- Joins the hanger of a robot's trolley to the gearhead that turns its gripper.
- Datum: the wrist's vertical axis, x along the beam.
- Above: a steel hollow section, 160 (x) by 80 mm, wall 6, centred on the axis.
- Below: the gearhead, with a spigot 100 mm in diameter and 12 high. Its flange is 138 across and 12 thick, with eight M6 x 25 screws on a 125 mm circle. Its motor passes up into the hanger.
- Around: a guard tube, bore 212.
- Hose and cable pass through a grommet for a 24 mm hole at (-42, 73).
- Load: 1.6 kN downward and 230 N·m of tilt.
- Inductive limit switches look down on its top, from 2 mm.
- 300 a year.

The gearhead must be centred and square to the hanger, so a rigid plate with a machined register goes between them. The blank is laser-cut from 15 mm S235, which welds to the hanger and guard and also trips the inductive switches.

The bore is milled to 100.06 mm for the spigot, with a small lead-in below. This waits until hanger and guard are welded on, as their welds can pull the plate by more than the spigot's 0.06 mm of play. In the same setting, the gearhead's seat on the underside is skimmed square to the hanger, by 0.5 mm at most, before the lead-in is cut; the 14.5 mm left still holds spigot and screws. The 12 mm spigot stays within the plate. Tapped holes give the M6 screws 13 mm of thread; tilt and weight together load the worst one with about 1.1 kN.

The eight holes start 22.5° off the x axis. That keeps them clear of the hanger's walls and welds; at 45° they would lie in the weld. Where the long walls cross the bore, about 60 mm of each has no plate under it, so the weld stops there.

An outside diameter of 211.6 mm slips into the guard. The hose hole passes 3 mm outside the gearhead's flange.

CAD program (OpenSCAD, mm):

```openscad
// Wrist disc.

$fn = 360;

GUARD_D = 220;
GUARD_WALL = 4;
DISC_T = 15;
WAVE_SPIGOT = 100;
WAVE_CIRCLE = 125;
WAVE_SCREWS = 8;
HOSE_HOLE = [-42, 73];
HOSE_HOLE_D = 24;
LEAD_IN = 0.5;
eps = 0.01;


module hole(d) {
    translate([0, 0, -eps])
        cylinder(d = d, h = DISC_T + 2 * eps);
}

// The chamfer at the mouth of a register or bearing seat, in the z = 0 face.
module lead_in(d) {
    translate([0, 0, -eps])
        cylinder(r1 = d / 2 + LEAD_IN + eps, r2 = d / 2, h = LEAD_IN + eps);
}

module disc() {
    difference() {
        cylinder(d = GUARD_D - 2 * GUARD_WALL - 0.4, h = DISC_T);

        hole(WAVE_SPIGOT + 0.06);
        lead_in(WAVE_SPIGOT + 0.06);

        for (k = [0 : WAVE_SCREWS - 1])
            rotate([0, 0, 22.5 + 360 * k / WAVE_SCREWS])
                translate([WAVE_CIRCLE / 2, 0, 0])
                    hole(6);

        translate(HOSE_HOLE)
            hole(HOSE_HOLE_D);
    }
}

disc();
```
